Four lugs lift a transformer by slings from one hook above its middle. Design the lug, the same for all four corners.

- It stands on the top flange of a steel channel, 55 mm wide and 8 mm thick. The lug's middle is 12 mm in from the channel's back.
- From the transformer's middle, each lug is 368 mm away along the channel and 182 mm across it.
- The slings end in shackles that need a 36 mm eye.
- The rated lift is 1,900 kg, shared evenly, with slings at 60° to the floor. Each lug then takes 5.4 kN along its sling: 4.7 kN upward, 2.4 kN along the channel and 1.2 kN across it.
- It is used at delivery and for later moves, and otherwise stands in a dry room.
- 1,200 a year.

The sling pulls twice as hard along the channel as across it, so the lug is a flat plate set along the channel. It is laser cut from 12 mm S235, deburred for the shackle, and painted once welded on.

The pull acts at the top of the eye, 70 mm above the flange, which makes the root the critical section. There, 68 × 12 mm sees 6 MPa from the lift, 18 from the pull along the channel and 51 from the pull across it. That is 75 MPa in all, against a yield of 235. In 8 mm plate the same sum gives about 150 MPa, before any rise at the weld toes. Those toes still need a load test.

The 36 mm eye sits 52 mm up. The top corners are cut back by 18 mm and rounded, which leaves 15 to 18.5 mm of steel round the upper half of the eye. The outline is symmetrical, so one lug fits all four corners.

CAD program (CadQuery, mm):

```python
"""Lifting lug."""

import cadquery as cq

LUG_W = 68
LUG_H = 85
LUG_T = 12
LUG_EYE, LUG_EYE_Z, LUG_CORNER, LUG_R = 36, 52, 18, 8

lug = (
    cq.Workplane("XY")
    .box(LUG_W, LUG_T, LUG_H, centered=(True, True, False))
    .edges("|Y and >Z")
    .chamfer(LUG_CORNER)
    .edges("|Y and (not <Z)")
    .fillet(LUG_R)
    .faces("<Y")
    .workplane(origin=(0, 0, LUG_EYE_Z))
    .hole(LUG_EYE)
)

result = lug
```
